Needed: a removable cover for the electronics of a training quadcopter, easy to see on the ground. Sizes are from the craft's centre, ground z = 0, nose toward -y.
- It closes a body whose rim has corners at (±26, -91), (±35.5, ±62.5), (±61, ±37) and (±26.5, 78), tips at y = -98 and 85, and flanks drawn in to x = ±49. The arms' tops lie at z = 58.
- A circuit board, top at z = 59.6, lies on the arms. M2.5 threads wait under it at (±52.3, ±35.4) and (±35.4, -52.3).
- To clear: a receiver 46 wide, y = -71 to -44, up to z = 77 with its plugs; a lead arching to z = 85 at y = -25, within x = ±9.
- Open at the tail: a battery plug 15.5 wide at x = -8, up to z = 67.8; a USB socket at x = 9 and lamps out to x = 20.
- A hand presses down with 50 N.
- 2,000 a year; outdoors, dry.

The hand's 50 N should reach the arms, not bend the rim. So six bosses, 6.4 across at the foot, stand on the board right over the threads, and the rim stays 0.3 above the arms. The screws then clamp the bosses, and the board with them.

It is an injection-moulded PC-ABS shell with a 1.6 wall, painted orange. The sides lean 4°, so it leaves a plain two-part mould, and the stepped notch in the tail is formed where core meets cavity at that same angle. No slide is needed.

The roof is a high spine, 92.5 at the centre, which clears the lead's arch. It falls to low ears over the arm roots, so the screws there stay short. Their heads sit in pockets 7.4 wide, room for a 6 mm washer. The seats lie at z = 64.6 in the ears and 68.6 behind the nose, where the roof is higher. A 2 mm round along the brow and 5 mm in the valleys leave no sharp folds there.

The part in CadQuery (millimetres):

```python
"""Canopy."""

import math
import cadquery as cq

ROTORS = {  # the arm's bearing from +x, the spin from above (1 anticlockwise), the blades' bearing at rest
    "rear left": (45, 1, -37),
    "rear right": (135, -1, 41),
    "front right": (225, 1, -47),
    "front left": (315, -1, 43),
}
BELLY_Z = 20
DECK_Z = 58
DRAFT = 1
POST_X = 62
POST_Y = 12
NOSE = (-98, 26, -91)  # y of the tip; x, y of its corner
CORNERS = [(35.5, -62.5), (61, -37), (61, 37), (35.5, 62.5), (26.5, 78)]
BOWS = [0.6, 0, -12, 0, -0.5]
TAIL_Y, CORNER_R = 85, 3
CANOPY_WALL, CANOPY_DRAFT, BROW_R, VALLEY_R = 1.6, 4, 2, 5  # the blends: of the roof into the sides all round, and of the flanks into the ears
CANOPY_Z = DECK_Z + 0.3  # the rim stays clear of the arms, so that the screws clamp the bosses
CANOPY_ROWS = [  # y, crown z, crease x and z, valley x and z, z of the ears' surface at WING_X
    (-101, 59.5, 26.4, 54, 33, 48, 44),
    (-91, 69.5, 26.5, 64, 34.5, 57, 53),
    (-80, 76.5, 26.8, 72, 36, 63, 58),
    (-67, 82, 28, 77.3, 38.5, 66, 61.5),
    (-50, 87, 29.4, 82, 41, 69, 64),
    (-26, 91, 30, 86, 43, 71.3, 67),
    (0, 92.5, 29.2, 87.5, 43, 72.7, 68.5),
    (26, 92, 27.5, 86.7, 41, 74, 67.5),
    (50, 89, 24.7, 84, 36.5, 73.5, 64),
    (66, 85.5, 21.5, 81.5, 32, 71.5, 60),
    (77, 80.5, 18.5, 77.5, 28, 68, 55),
    (87, 70, 16, 67, 25, 60, 48),
]
WING_X, FLANK_BOW, CREASE_STEP = 66, 0.9, (0.5, 0.8)  # CREASE_STEP: how far the spine stands proud of the flanks, across and up
PORTS = [(-16.5, 0.5, 68.4), (0, 22, 65.5)]  # x from, x to, top: the notch in the tail for the battery socket, and for USB and the lamps
POCKET_D, POCKET_R, CANOPY_BOSS_D, CANOPY_FOOT_D, CLEAR_D = 7.4, 0.7, 10.4, 6.4, 2.9
POCKET_Z, FLANK_POCKET_Z = 64.6, 68.6  # the screws' seats in the four ears, and in the flanks behind the nose
BOARD_T = 1.6
BOARD_TOP = DECK_Z + BOARD_T


def turned(v, angle):
    """The vector turned about z."""
    c, s = math.cos(math.radians(angle)), math.sin(math.radians(angle))
    return cq.Vector(v.x * c - v.y * s, v.x * s + v.y * c, v.z)


def on_arm(bearing, x, y=0, z=0):
    """A point of the arm with that bearing, in the craft's frame."""
    return turned(cq.Vector(x, y, z), bearing)


def drafted(d, x, y, z0, z1, draft=DRAFT):
    """The disc at z0, drawn to z1; it narrows on the way, or widens if the draft is negative."""
    height = abs(z1 - z0)
    end_radius = d / 2 - height * math.tan(math.radians(draft))
    return cq.Solid.makeCone(d / 2, end_radius, height, cq.Vector(x, y, z0), cq.Vector(0, 0, math.copysign(1, z1 - z0)))


def body_plan(z, inset=0, nose=NOSE, radius=CORNER_R):
    """The body's outline at height z: twelve arcs and lines with round corners, drawn in by inset."""
    half = [cq.Vector(x, y, 0) for x, y in [nose[1:], *CORNERS]]
    corners = half + [cq.Vector(-p.x, p.y, 0) for p in half[::-1]]
    bows = [*BOWS, TAIL_Y - CORNERS[-1][1], *BOWS[::-1], nose[2] - nose[0]]
    ends, middles = [], []
    for a, b, bow in zip(corners, corners[1:] + corners[:1], bows):
        out = turned((b - a).normalized(), -90)
        turn = math.degrees(2 * math.atan(2 * bow / (b - a).Length))
        ends.append((turned(out, -turn), turned(out, turn)))
        middles.append((a + b) * 0.5 + out * (bow - inset))
    corners = [p - (m + n) * (inset / (1 + m.dot(n))) for p, (_, m), (n, _) in zip(corners, ends[-1:] + ends, ends)]
    edges = [
        cq.Edge.makeThreePointArc(a, m, b) if bow else cq.Edge.makeLine(a, b)
        for a, m, b, bow in zip(corners, middles, corners[1:] + corners[:1], bows)
    ]
    face = cq.Face.makeFromWires(cq.Wire.assembleEdges(edges))
    return face.fillet2D(radius, face.Vertices()).outerWire().moved(cq.Location(cq.Vector(0, 0, z)))


def canopy_dome(wall=0):
    """Spine, flanks and ears as one surface, wider and longer than the canopy; with a wall, its inner face."""
    sections = []
    for k, (y, *row) in enumerate(CANOPY_ROWS):
        before, after = CANOPY_ROWS[max(k - 1, 0)], CANOPY_ROWS[min(k + 1, len(CANOPY_ROWS) - 1)]
        drop = [wall * math.hypot(1, (after[i] - before[i]) / (after[0] - before[0])) for i in (1, 3, 5, 6)]
        crown = cq.Vector(0, y, row[0] - drop[0])
        crease = cq.Vector(row[1] - wall * 0.55, y, row[2] - drop[1] * 0.9)
        valley = cq.Vector(row[3] - wall * 0.55, y, row[4] - drop[2] * 0.95)
        wing = cq.Vector(WING_X, y, row[5] - drop[3])
        shoulder = crease + cq.Vector(CREASE_STEP[0], 0, -CREASE_STEP[1])
        along = (valley - shoulder).normalized()
        flank = (shoulder + valley) * 0.5 + cq.Vector(-along.z, 0, along.x) * FLANK_BOW
        right = [[crease, shoulder], [shoulder, flank, valley], [valley, wing], [wing, cq.Vector(WING_X, y, BELLY_Z)]]
        left = [[cq.Vector(-p.x, y, p.z) for p in run[::-1]] for run in right[::-1]]
        runs = [[left[-1][-1], crown, crease], *right, [right[-1][-1], left[0][0]], *left]
        sections.append(cq.Wire.assembleEdges([cq.Edge.makeSpline(run) if len(run) > 2 else cq.Edge.makeLine(*run) for run in runs]))
    dome = cq.Solid.makeLoft(sections)
    lines = [edge for edge in dome.Edges() if edge.Length() > TAIL_Y - NOSE[0] and abs(edge.Center().x) < WING_X - 1]  # creases, shoulders and valleys
    return dome.fillet(VALLEY_R + wall, sorted(lines, key=lambda edge: abs(edge.Center().x))[-2:])


def canopy_form(wall=0):
    """The canopy as a solid; with a wall, the room under it."""
    height = 40
    lean = height * math.tan(math.radians(CANOPY_DRAFT))
    radius = CORNER_R - wall
    body = cq.Solid.makeLoft([body_plan(CANOPY_Z, wall, radius=radius), body_plan(CANOPY_Z + height, wall + lean, radius=radius)], True)
    form = cq.Workplane(obj=body).intersect(canopy_dome(wall))
    if not wall:
        faces = form.faces().vals()
        sides = [edge for face in faces if abs(face.normalAt().z) < 0.15 for edge in face.Edges()]
        roof = [edge for face in faces if face.normalAt().z > 0.15 for edge in face.Edges()]
        brow = [edge for edge in roof if any(edge.isSame(side) for side in sides)]
        form = form.newObject(brow).fillet(BROW_R)
    return form


def canopy_seats():
    """Where each canopy screw bears."""
    places = []
    for bearing, _, _ in ROTORS.values():
        outer, inner = sorted((on_arm(bearing, POST_X, y) for y in (POST_Y, -POST_Y)), key=lambda p: abs(p.y))
        front = inner.y < 0
        places += [outer] + [inner] * front
    return [(p.x, p.y, FLANK_POCKET_Z if abs(p.y) > abs(p.x) else POCKET_Z) for p in places]


def canopy_outside():
    """The form with its screw pockets, whose rims are rounded."""
    outside = canopy_form()
    for x, y, z in canopy_seats():
        outside = outside.cut(drafted(POCKET_D, x, y, z, z + 20, -2))
        bore = outside.faces("%CONE").faces(cq.selectors.NearestToPointSelector((x, y, z)))
        outside = bore.edges().filter(lambda edge: edge.BoundingBox().zmin > z + 0.1).fillet(POCKET_R)
    return outside


def canopy_room():
    """What is hollow under the canopy, with the screw holes."""
    room = canopy_form(CANOPY_WALL)
    for x, y, z in canopy_seats():
        room = (
            room.cut(drafted(CANOPY_BOSS_D, x, y, z - CANOPY_WALL, z + 25, -2))
            .cut(drafted(CANOPY_FOOT_D, x, y, BOARD_TOP, z - CANOPY_WALL, -2))
            .union(drafted(CLEAR_D, x, y, z, BOARD_TOP, -DRAFT))
        )
    return room


def canopy_ports():
    ports = cq.Workplane("XY")
    y0, y1 = CORNERS[-1][1] - 1.5, 2 * TAIL_Y
    for x0, x1, top in PORTS:
        height = top - CANOPY_Z
        spread = 2 * height * math.tan(math.radians(CANOPY_DRAFT))
        ports = ports.union(
            cq.Workplane("XY", origin=((x0 + x1) / 2, (y0 + y1) / 2, CANOPY_Z))
            .rect(x1 - x0 + spread, y1 - y0 + spread)
            .workplane(offset=height)
            .rect(x1 - x0, y1 - y0)
            .loft(ruled=True)
        )
    return ports


result = canopy_outside().cut(canopy_room()).cut(canopy_ports())
```
